We need the right-hand sole of a toy of at most 250 g that travels by shaking. An eccentric inside pulls 1.7 N round a circle at 8,300 rpm, and the sole must turn that rocking into forward creep on a smooth desk.

Datum: desk z = 0, the toy's middle x = 0, front toward −y.

- The hollow foot above spans x 25.4 to 50 and y −44 to 43. Its inner lower edge is at z 9, rising to 16 at the heel; the outer edge zigzags up to z 25 at y 8. Close the foot along both.
- Two pegs point down at x 38, y −30 and 29: 3.08 mm over crushable edges, tips at z 7.5.
- Two steps on the foot's inner wall, at y −23 and 19, reach x 28.9; their tops are at z 13.5.

A child of six presses it on with at most 40 N, and may lean on the toy. 100,000 a year.

The sole has to be foot, spring and fastener in one, so I mould it in ABS as a tub with 1.2 mm walls.

Travel comes from two fins that lean 20° back to the desk: they grip when the toy rocks down and slide when it rocks off. Each is 9 wide, 1 thick and 11.4 long, which gives 3 x 2300 x 0.75 / 11.4³ = 3.5 N/mm across the fin. They hang from stands inside the tub, through slots in its floor, because the floor itself is only 0.6 mm above the desk.

If a child leans on the toy, two skids land after 0.3 mm. The fin has then bent 0.3 / sin 20° = 0.9 mm, about 23 MPa at its root, which ABS bears.

The sockets grip only the last 1.3 mm of each peg, to keep the push low. Two clips, 1.4 thick, catch 0.6 mm over the foot's steps. Steel through the floor forms their barbs.

The part in CadQuery (millimetres):

```python
"""Right sole."""

from math import cos, radians, tan
import cadquery as cq

WALL = 1.3
THIN = 1.2  # small mouldings
DEEP_DRAFT = 0.6  # tall walls
PLAY = 0.2
PEG_D = 3
PEG_GRIP = 4.3
BARB = 0.9
BARB_T = 1.4
BARB_W = 5
FOOT_X = (25.4, 50)
TOE_Z, HEEL_Z = 9, 16.2
SEAM_HEEL = [(33, 14.4), (43, HEEL_Z), (60, HEEL_Z)]
SEAM_OUT = [(-60, TOE_Z), (-42.3, TOE_Z), (-42, 17.3, 5.4), (-35.5, 18.8, 3), (-31.4, 16.9), (8, 25), *SEAM_HEEL]
SEAM_IN = [(-60, TOE_Z), (26, TOE_Z), *SEAM_HEEL]
SOLE_PEGS = [(38, -30), (38, 29)]
SOLE_PEG_Z, SOLE_PEG_SEAT = 7.5, 1.3  # only the tip is gripped, so that a child presses a sole on with about 30 N
SOLE_CLIP_X, SOLE_CLIP_Y, SOLE_CATCH_Z = 29.2, (-23, 19), 13.5
GLIDE_H, SKID_Y, SKID_GAP = 0.6, (-33, 33), 0.3  # two skids land before the fins are overbent
FIN_X, FIN_Y, FIN_W, FIN_T, FIN_H, FIN_LEAN = 39, (-17, 23.5), 9, 1, 10.7, 20  # the toy stands on four leaning fins of 3.5 N/mm, two to a sole, which turn the shaking into travel
SOLE = [(-44, TOE_Z), (-43.4, GLIDE_H, 6.5), (36, GLIDE_H, 6), (41.8, 5.5, 8), (43, HEEL_Z)]
SOLE_ROOM = [(-42.8, TOE_Z + 0.5), (-42.25, GLIDE_H + THIN, 5.3), (35.6, GLIDE_H + THIN, 4.8), (40.65, 6.1, 6.8), (41.9, HEEL_Z + 1)]
PANEL = [(-26, 0), (-18.5, 13.7, 4), (8.5, 14.5, 4), (18, 0)]
SOLE_CLIPS = [(SOLE_CLIP_X, -1, y, GLIDE_H + THIN, SOLE_CATCH_Z + PLAY) for y in SOLE_CLIP_Y]


def lean(height, angle=DEEP_DRAFT):
    return height * tan(radians(angle))


def outline(points):
    """A face through points; a third number rounds that corner."""
    sketch = cq.Sketch().polygon([p[:2] for p in [*points, points[0]]])
    for p in points:
        if len(p) > 2:
            sketch = sketch.vertices(cq.NearestToPointSelector((p[0], p[1], 0))).fillet(p[2]).reset()
    return sketch


def block(x, y, z):
    """A box over three ranges that narrows toward the second z."""
    dx, dy, height = x[1] - x[0], y[1] - y[0], abs(z[1] - z[0])
    inset = lean(height)
    plane = cq.Plane(((x[0] + x[1]) / 2, (y[0] + y[1]) / 2, z[0]), (1, 0, 0), (0, -1 if z[1] > z[0] else 1, 0))
    return cq.Workplane(plane).wedge(dx, height, dy, inset, inset, dx - inset, dy - inset, centered=(True, False, True))


def across(points, x0, x1):
    """A side outline (y, z) drawn out from x0 to x1."""
    return cq.Workplane("YZ", origin=(x0, 0, 0)).placeSketch(outline(points)).extrude(x1 - x0)


def under(line, x0, x1, z=-30):
    """All that lies under a line in the side view."""
    return across([*line, (line[-1][0], z), (line[0][0], z)], x0, x1)


def turned(points, x=0, y=0):
    """An outline (r, z) turned about an upright axis."""
    return cq.Workplane("XZ", origin=(x, y, 0)).polyline(points).close().revolve(360, (0, 0, 0), (0, 1, 0))


def pin(x, y, d, z0, z1, draft=0):
    """A round pin that narrows from z0 toward z1."""
    return turned([(0, z0), (d / 2, z0), (d / 2 - lean(abs(z1 - z0), draft), z1), (0, z1)], x, y)


def clip_window(x, way, y, root_z, barb_z):
    """Where steel comes up through the floor to form a clip's barb."""
    inner, half = lean(barb_z - root_z + 3), BARB_W / 2 + 0.5
    return block(sorted((x - way * inner, x + way * 1.9)), (y - half, y + half), (root_z - 3, barb_z))


def clip(x, way, y, root_z, barb_z):
    """A sprung clip, whose stem the window trims to x; its barb points along way."""
    top = barb_z + 2.8
    side = [(-BARB_T - lean(top - root_z), root_z), (BARB, root_z), (BARB, barb_z + 0.4), (-0.2, top), (-BARB_T, top)]
    return (
        cq.Workplane("XZ", origin=(0, y, 0))
        .polyline([(x + way * u, z) for u, z in side])
        .close()
        .extrude(BARB_W, both=True)
        .intersect(block((x - 5, x + 5), (y - BARB_W / 2, y + BARB_W / 2), (root_z, top + 1)))
    )


def sole_room():
    x0, x1 = FOOT_X[0] + THIN, FOOT_X[1] - THIN
    room = across([*SOLE_ROOM, (SOLE_ROOM[-1][0], 30), (SOLE_ROOM[0][0], 30)], x0 - 1, x1 + 1)
    return room.intersect(block((x0, x1), (-60, 60), (30, 0)))


def fin_root_y(y):
    return y - lean(FIN_H, FIN_LEAN)


def fin_window(y):
    """Where steel comes up through the sole to form the fin's underside."""
    root, half = fin_root_y(y) - FIN_T / 2, FIN_W / 2 + 1.3
    side = [(root - 1.4, -1), (root - 1.2, FIN_H), (root, FIN_H), (y - FIN_T / 2, 0), (y - FIN_T / 2, -1)]
    steel = across(side, FIN_X - FIN_W, FIN_X + FIN_W)
    return steel.intersect(block((FIN_X - half, FIN_X + half), (-60, 60), (-1, FIN_H + 1)))


def fin_slot(y):
    """The opening in the sole round a fin, and the room between its cheeks."""
    half = FIN_W / 2 + 1.3
    return block((FIN_X - half, FIN_X + half), (fin_root_y(y) - FIN_T / 2 - 0.1, y + 2.2), (FIN_H + 2, -1))


def fin_stand(y):
    """A wall with two cheeks, from whose top the fin hangs."""
    root, half, top = fin_root_y(y) - FIN_T / 2, FIN_W / 2 + 2.6, FIN_H + WALL
    side = [(root - 2.7, GLIDE_H + 0.5), (root - 2.5, top), (root + FIN_T, top), (y + 1.5, GLIDE_H + 0.5)]
    stand = across(side, FIN_X - FIN_W, FIN_X + FIN_W)
    return stand.intersect(block((FIN_X - half, FIN_X + half), (-60, 60), (0, top)))


def fin(y):
    """A springy fin that leans back to the desk: it digs in when the robot rocks on to it, and slides when it rocks off."""
    root, t, top = fin_root_y(y) - FIN_T / 2, FIN_T / cos(radians(FIN_LEAN)), FIN_H + WALL
    side = [(y - FIN_T / 2, 0), (y + 0.1, 0), (y - FIN_T / 2 + t - 0.15, 0.4), (root + t, FIN_H), (root + t - 0.5, top), (root - 0.6, top), (root - 0.6, FIN_H), (root, FIN_H)]
    solid = across(side, FIN_X - FIN_W, FIN_X + FIN_W)
    return solid.intersect(block((FIN_X - FIN_W / 2, FIN_X + FIN_W / 2), (-60, 60), (0, top)))


def make_right_sole():
    x0, x1 = FOOT_X
    sole = (
        across([*SOLE, (SOLE[-1][0], 30), (SOLE[0][0], 30)], x0, x1)
        .intersect(block((x0, x1), (-60, 60), (25.1, 0)))
        .cut(sole_room())
        .intersect(under(SEAM_IN, 20, 55).union(under(SEAM_OUT, x1 - 3, 55)))
    )
    # sunk panel in the outer side
    sole = sole.cut(across(PANEL, x1 - 2, x1 + 1).cut(block((x0, x1 - 0.3), (-60, 60), (25.1, -1))))
    for x, y in SOLE_PEGS:
        top = SOLE_PEG_Z + PEG_GRIP
        sole = sole.union(pin(x, y, PEG_D + 2 * THIN + 0.3, GLIDE_H + THIN - 0.2, top, DEEP_DRAFT))
        seat, r = SOLE_PEG_Z + SOLE_PEG_SEAT, PEG_D / 2
        bore = [(r + 0.4, top), (r + 0.13, top - 0.3), (r + 0.1, seat + 0.3), (r, seat), (r, SOLE_PEG_Z - 0.3), (r - 0.07, GLIDE_H + THIN)]
        sole = sole.cut(turned([(0, top), *bore, (0, GLIDE_H + THIN)], x, y))
    for y in FIN_Y:
        sole = sole.union(fin_stand(y)).cut(fin_window(y)).cut(fin_slot(y)).union(fin(y))
    for y in SKID_Y:
        skid = [(y - 1.5, GLIDE_H + 0.3), (y - 0.5, SKID_GAP), (y + 0.5, SKID_GAP), (y + 1.5, GLIDE_H + 0.3)]
        sole = sole.union(across(skid, SOLE_CLIP_X + 1, x1 - 2.5))
    for place in SOLE_CLIPS:
        sole = sole.union(clip(*place)).cut(clip_window(*place))
    return sole


result = make_right_sole()
```
